800 distance pieces a year are needed for the wheel shafts of a guided vehicle, two on each 20 mm shaft. One keeps the inner rings of two 20 x 42 x 12 mm ball bearings 8 mm apart, while a separate 8 mm ring in the housing does the same for their outer rings. The other keeps the outer bearing's inner ring 8 mm from an aluminium wheel hub, whose bore has a 0.5 mm chamfer and an open keyway 6 mm wide. Both spacers turn with the shaft, a central screw squeezes the whole row with up to 15 kN, and they may touch only the inner rings, whose faces end at 27 mm diameter.

A plain ring does both jobs, so one piece serves all four places. At this number it should drop off a lathe quickly: free-cutting steel bar, bored, parted off and faced to length, then blackened.

The 8 mm length is the one size that matters, and is faced to ±0.02 mm, as the housing's ring must be too. If the spacer between the bearings were shorter than that ring by more than the bearings' end play, the screw would draw the inner rings together and jam the balls. The faces must be square, because the screw's force passes through them. The bore of 20.2 mm slides over the shaft without steering it.

An outside diameter of 25 mm stays 1 mm inside the edge of the inner ring's face, so the spacer can't rub on a seal or the outer ring. With 0.3 mm chamfers, the faces are flat from 20.8 to 24.4 mm, which is 128 mm², but their neighbours don't use all of it. The hub's chamfer and keyway leave 111 mm², and at 15 kN that is 135 MPa, safe for the aluminium, 6061-T6, which yields at about 240 MPa. The bearings' corners are rounded by up to 1 mm, which leaves at least 87 mm² and so at most about 170 MPa, safe for steel.

The part in FreeCAD (millimetres):

```python
"""Axle spacer."""

import FreeCAD as App
import Part
from FreeCAD import Vector

AXLE_D = 20
SPACER_L = 8


def half_section(points):
    """Radius and height, to be revolved about Z."""
    corners = [Vector(r, 0, z) for r, z in points]
    return Part.Face(Part.makePolygon(corners + corners[:1]))


bore = AXLE_D + 0.2
outside = 25
length = SPACER_L
edge = 0.3

profile = half_section([
    (bore / 2 + edge, 0),
    (outside / 2 - edge, 0),
    (outside / 2, edge),
    (outside / 2, length - edge),
    (outside / 2 - edge, length),
    (bore / 2 + edge, length),
    (bore / 2, length - edge),
    (bore / 2, edge),
])

result = profile.revolve(Vector(0, 0, 0), Vector(0, 0, 1), 360)
Part.show(result)
```
